- Covers the screws of a reducer on the side of a robot's wrist, where cartons and pallets may knock it.
- It fits on a flat, round face of 212 mm diameter. Datum: the centre of that face, z = 0, with z outward.
- The screw heads lie in a well of 116 mm diameter, their tops 1 mm below the face.
- Threads: four M5, 10 mm deep, on a 194 mm circle at 82, 98, 262 and 278°.
- It swings with the wrist, so mass counts, but no drive load passes through it.
- It comes off only to reach the reducer's screws.
- Dry hall; 20 per year.

A knock is the only real load, so the shape should turn things aside and have no edge to catch. I turn a low dome from 6061-T6: 210 mm across, 6 mm thick at the rim and 20 mm in the middle, with a large radius between.

The screw heads already lie below the face, so the back can stay flat. That saves a second turning operation and leaves the dome solid and hard to dent. It weighs about 1.2 kg. Hollowing it would save part of that, and is the first thing to do if the wrist proves too heavy.

The rim has a flat ring 14 mm wide, on which the 9.5 mm heads of the M5 button screws seat squarely. The holes are 5.5 mm, drilled in a jig. The cover is 1 mm smaller in radius than its seat, so it never stands proud. A 20 mm round recess lies off centre in the front; its floor is a drill's cone, 1.5 mm deep at the wall and 7.5 mm in the middle, which leaves 12.5 mm of metal under it.

The part in build123d (millimetres):

```python
"""Wrist cover."""

import math
from build123d import *

CLEAR = {3: 3.4, 4: 4.5, 5: 5.5, 6: 6.6, 8: 9, 10: 11, 12: 13.5, 16: 17.5, 20: 22, 24: 25}
WAYS = {"+X": (1, 0, 0), "-X": (-1, 0, 0), "+Y": (0, 1, 0), "-Y": (0, -1, 0), "+Z": (0, 0, 1), "-Z": (0, 0, -1)}
CUT = Mode.SUBTRACT


def polar(r, angle, centre=(0, 0)):
    return centre[0] + r * math.cos(math.radians(angle)), centre[1] + r * math.sin(math.radians(angle))


def clusters(pcd, offsets, start=0):
    """Four like groups of holes on a pitch circle."""
    return [polar(pcd / 2, start + 90 * k + a) for k in range(4) for a in offsets]


def point(way, at, p=(0, 0)):
    """A point on the face that looks along way; p holds its other two coordinates, in the order x, y, z."""
    return Vector({"X": (at, p[0], p[1]), "Y": (p[0], at, p[1]), "Z": (p[0], p[1], at)}[way[1]])


def spot(way, at, p=(0, 0), spin=0):
    """A frame on that face, with z out of it."""
    across = {"+X": (0, 1, 0), "-X": (0, -1, 0)}.get(way, (1, 0, 0))
    return Plane(point(way, at, p), across, WAYS[way]).location * Rot(0, 0, spin)


def outline(points):
    """A closed outline; a third number rounds that corner."""
    with BuildSketch() as sketch:
        Polygon(*[p[:2] for p in points], align=None)
        for p in points:
            if len(p) > 2 and p[2]:
                fillet(sketch.vertices().sort_by_distance((p[0], p[1], 0))[0], p[2])
    return sketch.sketch


def turn(profile, axis="Z", centre=(0, 0), mode=Mode.ADD):
    """Revolves (radius, station) corners about an axis through centre."""
    across = (0, 0, 1) if axis == "X" else (1, 0, 0)
    origin, along = point("+" + axis, 0, centre), Vector(WAYS["+" + axis])
    return revolve(Plane(origin, across, Vector(across).cross(along)) * outline(profile), Axis(origin, along), mode=mode)


def sink(way, at, points, profile, mode=CUT):
    """Takes a round tool of that (radius, height) profile out at each point."""
    tool = Solid.revolve(Face(Wire.make_polygon([(r, 0, z) for r, z in profile])), 360, Axis.Z)
    add([tool.moved(spot(way, at, p)) for p in points], mode=mode)


def drill(way, at, points, d, depth, blind=False, countersink=0, reamed=False):
    mouth = [(countersink / 2, 0), (d / 2, (d - countersink) / 2)] if countersink else [(d / 2, 0)]
    sink(way, at, points, [(0, 0), *mouth, (d / 2, -depth), (0, -depth - 0.3 * d * blind)])


COVER_RIM = 6
COVER_H = 20
COVER_SCREWS = clusters(194, (-8, 8), 90)[:2] + clusters(194, (-8, 8), 90)[4:6]

with BuildPart() as cover:
    turn([(0, 0), (105, 0), (105, COVER_RIM - 1), (104, COVER_RIM), (90, COVER_RIM), (58, COVER_H, 90), (0, COVER_H)])
    drill("+Z", COVER_RIM, COVER_SCREWS, CLEAR[5], COVER_RIM)
    drill("+Z", COVER_H, [(15, -20)], 20, 1.5, blind=True)  # round recess

result = cover.part
```
